- The long middle piece of a strut that holds a moving platform. The strut measures 2,730 mm between its pins and has a ball joint at each end.
- Neighbours: an end flange below and an end cone above. Both are structural steel, welded on, and have a spigot 123.4 mm across and 10 mm long.
- The shoulders of the two spigots are 1,941 mm apart.
- Load: 120 kN of push or pull, reversing as the platform moves.
- The strut's final length is set elsewhere, by a ground shim of up to 8 mm.
- Used indoors and painted.
- Eight a year.

Push on a long leg with ball ends means buckling comes first. Reversing load on end welds means the stress should be low. A round tube suits both, as it is equally stiff all ways.

I choose seamless S355 tube, 140 mm across with an 8 mm wall. Its 124 mm bore would slip over the spigots with 0.6 mm of play, but such tube can be 1% out in diameter and 10% in wall, which shifts the bore by up to 3 mm. So the bore is measured first, and both spigots are turned 0.6 mm smaller than it instead of to a fixed 123.4 mm. Then they centre the tube without boring.

- Buckling: π² × 210,000 × 7.25 × 10⁶ / 2,730² = 2,000 kN, over sixteen times the load.
- Stress: 120,000 N / 3,317 mm² = 36 MPa.

The tube is sawn square to 1,941 mm. The lower end stays square, for a fillet weld on the flange. The cone is only as wide as the tube and leaves no ledge for a fillet, so the upper end is bevelled by hand from outside, at 45 degrees through the whole 8 mm wall, and welded through. The model leaves this bevel out. The shim takes up the saw's and the welds' errors, so a close length tolerance would buy nothing. There are no holes along it, which would weaken it and let damp air in.

The model, in CadQuery:

```python
"""Side strut tube."""

import cadquery as cq

SIDE_STRUT_LENGTH = 2730
EYE_H = 110
STRUT_D, STRUT_WALL, STRUT_CONE_L = 140, 8, 70
NECK_L = 200
SWIVEL_L = 185
STRUT_FLANGE_T = 35
SWIVEL_GAP = 4
SWIVEL_Z = EYE_H + NECK_L + STRUT_FLANGE_T
SPINDLE_TOP = SWIVEL_L + SWIVEL_GAP + STRUT_FLANGE_T
SHIM_T = 5  # ground at erection, between 2 and 8, to bring the strut to its length
STRUT_TUBE_Z = SWIVEL_Z + SPINDLE_TOP + SHIM_T + STRUT_FLANGE_T


def tube(d, bore, length):
    return cq.Workplane("XY").circle(d / 2).circle(bore / 2).extrude(length)


STRUT_BORE = STRUT_D - 2 * STRUT_WALL


def strut_tube_length(strut):
    return strut - STRUT_TUBE_Z - STRUT_CONE_L - EYE_H


result = tube(STRUT_D, STRUT_BORE, strut_tube_length(SIDE_STRUT_LENGTH))
```
